This base carries everything inside a mains controller; 4,000 a year. Datum: cover's front edge, mid-width, floor underside (mm). The cover is 170 long, 100 wide and 52 high inside, with 2.9 mm tapping screws at x 17 and 153, z 5.5, both sides. Front, y/z: 16 mm connector body 29.5/28, three tapping screws on radius 14, one on top; 6 mm lamp −40/27; 6 mm trimmer shafts −2.2/20.6, −17.4/20.6. Rear: snap-in inlet 27.5x32 at −28/26; snap-in switch 19.2x12.9 at 25/17; terminal block 10.5/43, its three tags passing through the wall over 19x0.8, tapping screws ±16.5, pressed inward with 80 N. Floor, x/y: 0.9 kg transformer, M4, 111/±35; M4 earths 147/−2, 86/−36, 136/41; board posts 12/±39, 73/±39. Feet are 5 high. Beneath the floor, a 2 mm wire hanger, legs 20.4 apart, pulls 16 N forward.

The part is mostly a pattern of holes in three faces, so one folded sheet of 1 mm DC01 steel does it. A turret punch makes the holes and small forms, and a brake folds it, with no press tool to pay for.

The end walls stand 51.6 mm high, 0.4 mm under the cover's roof. Each has two ears, reaching 21 mm along the sides, just outside the floor's 10 mm flanges. A cover screw passes a 3.4 mm hole in the ear and bites a 2.3 mm hole in the flange. So the same four screws close the corners, without welding, and brace the rear wall against the push on the terminals.

For the hanger, four tabs are lanced from the floor and dropped 3.3 mm. That leaves 2.3 mm for the 2 mm wire, and 1.7 mm between tab and bench. Two dimples keep the wire's bent ends from sliding back. Transformer and earth screws get 5.4 mm holes for clinch nuts, since 1 mm of sheet is too thin for an M4 thread.

The part in FreeCAD (millimetres):

```python
"""Chassis."""

import FreeCAD as App
import Part
from FreeCAD import Vector
from math import cos, pi, radians, sin, tan

BOX_L = 170
BOX_W = 102
BOX_H = 53
SHEET = 1
BEND_R = 1
OVERHANG = 1
SIDE_H, EAR_L, CORNER, WALL_GAP, LAP_GAP = 10, 21, 2.5, 0.4, 0.15  # the cover's screws tie the end walls' ears to the floor's side flanges
COVER_SCREWS, COVER_SCREW_Z, CLEAR_HOLE, PILOT_HOLE = (17, 153), 5.5, 3.4, 2.3
OUTLET_AT = (29.5, 28)
OUTLET_SCREW_R = 14
OUTLET_HOLE = 18
TRIMMERS, TRIMMER_HOLE, TRIMMER_H = (-2.2, -17.4), 7, 7
LAMP_AT = (-40, 27)
LAMP_HOLE = 6.2
BLOCK_AT = (10.5, 43)
BLOCK_PITCH = 8.25
BLOCK_SLOT = (22, 5)
INLET_AT, INLET_HOLE, ROCKER_AT, ROCKER_HOLE = (-28, 26), (27.5, 32), (25, 17), (19.2, 12.9)  # IEC 60320 C14 inlet
TRANSFORMER_AT = 111
TRANSFORMER_HOLES = 35
EARTHS = [(147, -2), (86, -36), (136, 41)]
CLINCH_HOLE = 5.4
TABS, TAB_W, TAB_L, TAB_ROOT, TAB_DROP = (25, 55), 8, 9.5, 14.5, 3.3  # lanced tabs that hold the hook
DIMPLE_AT, DIMPLE_D, DIMPLE_H = (63.8, 16.5), 2.5, 0.8  # its ears snap over two dimples
BOARD_AT, BOARD, BOARD_HOLES, STANDOFF_H, STANDOFF_D = 3, (76, 88, 1.6), [(x, y) for x in (9, 70) for y in (-39, 39)], 12, 4.2
FRONT, REAR, BOARD_TOP = OVERHANG, BOX_L - OVERHANG, STANDOFF_H + BOARD[2]


def polar(r, angle):
    return r * cos(radians(angle)), r * sin(radians(angle))


def channel(origin, across, up, width, height):
    """The section of a sheet bent up on both sides."""
    w, r = width / 2, BEND_R + SHEET
    c = w - r
    outer, inner = r * cos(pi / 4), BEND_R * cos(pi / 4)
    path = [
        [(-w, height), (-w, r)],
        [(-w, r), (-c - outer, r - outer), (-c, 0)],
        [(-c, 0), (c, 0)],
        [(c, 0), (c + outer, r - outer), (w, r)],
        [(w, r), (w, height)],
        [(w, height), (w - SHEET, height)],
        [(w - SHEET, height), (w - SHEET, r)],
        [(w - SHEET, r), (c + inner, r - inner), (c, SHEET)],
        [(c, SHEET), (-c, SHEET)],
        [(-c, SHEET), (-c - inner, r - inner), (-w + SHEET, r)],
        [(-w + SHEET, r), (-w + SHEET, height)],
        [(-w + SHEET, height), (-w, height)],
    ]
    edges = []
    for points in path:
        points = [origin + across * u + up * v for u, v in points]
        curve = Part.Arc(*points) if len(points) == 3 else Part.LineSegment(*points)
        edges.append(curve.toShape())
    return Part.Face(Part.Wire(edges))


def cover_holes(d):
    """Cylinders across the chassis, where the cover's screws go."""
    return [
        Part.makeCylinder(d / 2, BOX_W, Vector(x, -BOX_W / 2, COVER_SCREW_Z), Vector(0, 1, 0))
        for x in COVER_SCREWS
    ]


CHASSIS_W, WALL_H = BOX_W - 2 * (SHEET + LAP_GAP), BOX_H - SHEET - WALL_GAP
FLOOR_W = CHASSIS_W - 2 * (SHEET + LAP_GAP)
OUTLET_SCREWS = [(OUTLET_AT[0] + y, OUTLET_AT[1] + z) for y, z in (polar(OUTLET_SCREW_R, a) for a in (90, 210, 330))]
BLOCK_SCREWS = [(BLOCK_AT[0] + way * 2 * BLOCK_PITCH, BLOCK_AT[1]) for way in (1, -1)]
FRONT_HOLES = [(OUTLET_AT, OUTLET_HOLE), (LAMP_AT, LAMP_HOLE), *[(at, PILOT_HOLE) for at in OUTLET_SCREWS], *[((y, BOARD_TOP + TRIMMER_H), TRIMMER_HOLE) for y in TRIMMERS]]
REAR_WINDOWS = [(INLET_AT, INLET_HOLE), (ROCKER_AT, ROCKER_HOLE), (BLOCK_AT, BLOCK_SLOT)]
CLINCHED = [(TRANSFORMER_AT, TRANSFORMER_HOLES), (TRANSFORMER_AT, -TRANSFORMER_HOLES), *EARTHS]
STANDOFFS = [(BOARD_AT + x, y) for x, y in BOARD_HOLES]
DIMPLES = [(DIMPLE_AT[0], way * DIMPLE_AT[1]) for way in (1, -1)]

lean = SHEET / 2 * tan(pi / 8)
X, Y, Z = Vector(1, 0, 0), Vector(0, 1, 0), Vector(0, 0, 1)

# floor and end walls, with the walls' ears
floor_l = FLOOR_W - 2 * CORNER
part = channel(Vector(BOX_L / 2, -floor_l / 2, 0), X, Z, REAR - FRONT, WALL_H).extrude(Y * floor_l)
for x, inward in ((FRONT, X), (REAR, -X)):
    wall = channel(Vector(x, 0, CORNER), Y, inward, CHASSIS_W, EAR_L)
    part = part.fuse(wall.extrude(Z * (WALL_H - CORNER)))
part = part.cut(cover_holes(CLEAR_HOLE))

# side flanges
flanges = channel(Vector(FRONT + CORNER, 0, 0), Y, Z, FLOOR_W, SIDE_H).extrude(X * (REAR - FRONT - 2 * CORNER))
part = part.fuse(flanges)

# front wall
part = part.cut([Part.makeCylinder(d / 2, SHEET, Vector(FRONT, y, z), X) for (y, z), d in FRONT_HOLES])

# rear wall
rear = [
    Part.makeBox(SHEET, w, h, Vector(REAR - SHEET, y - w / 2, z - h / 2))
    for (y, z), (w, h) in REAR_WINDOWS
]
rear += [Part.makeCylinder(PILOT_HOLE / 2, SHEET, Vector(REAR - SHEET, y, z), X) for y, z in BLOCK_SCREWS]
part = part.cut(rear)

part = part.cut(cover_holes(PILOT_HOLE))

# floor
part = part.cut([Part.makeCylinder(STANDOFF_D / 2, SHEET, Vector(x, y, 0)) for x, y in STANDOFFS])
part = part.cut([Part.makeCylinder(CLINCH_HOLE / 2, SHEET, Vector(x, y, 0)) for x, y in CLINCHED])
for x, y in DIMPLES:
    dimple = Part.makeCone(DIMPLE_D / 2, DIMPLE_D / 2 + DIMPLE_H, DIMPLE_H, Vector(x, y, -DIMPLE_H))
    part = part.fuse(dimple).cut(dimple.translated(Vector(0, 0, SHEET)))

# tabs
windows = [
    Part.makeBox(TAB_W, TAB_L, SHEET, Vector(x - TAB_W / 2, y, 0))
    for x in TABS
    for y in (TAB_ROOT - TAB_L, -TAB_ROOT)
]
part = part.cut(windows)
foot, tip = TAB_ROOT - TAB_DROP, TAB_ROOT - TAB_L + TAB_DROP * (2**0.5 - 1)
for x in TABS:
    outline = [
        (TAB_ROOT + 1, 0),
        (TAB_ROOT + 1, SHEET),
        (TAB_ROOT - lean, SHEET),
        (foot - lean, SHEET - TAB_DROP),
        (tip, SHEET - TAB_DROP),
        (tip, -TAB_DROP),
        (foot + lean, -TAB_DROP),
        (TAB_ROOT + lean, 0),
        (TAB_ROOT + 1, 0),
    ]
    section = Part.Face(Part.makePolygon([Vector(x - TAB_W / 2, y, z) for y, z in outline]))
    tab = section.extrude(X * TAB_W)
    part = part.fuse(tab).fuse(tab.mirror(Vector(0, 0, 0), Y))

result = part.removeSplitter()
Part.show(result)
```
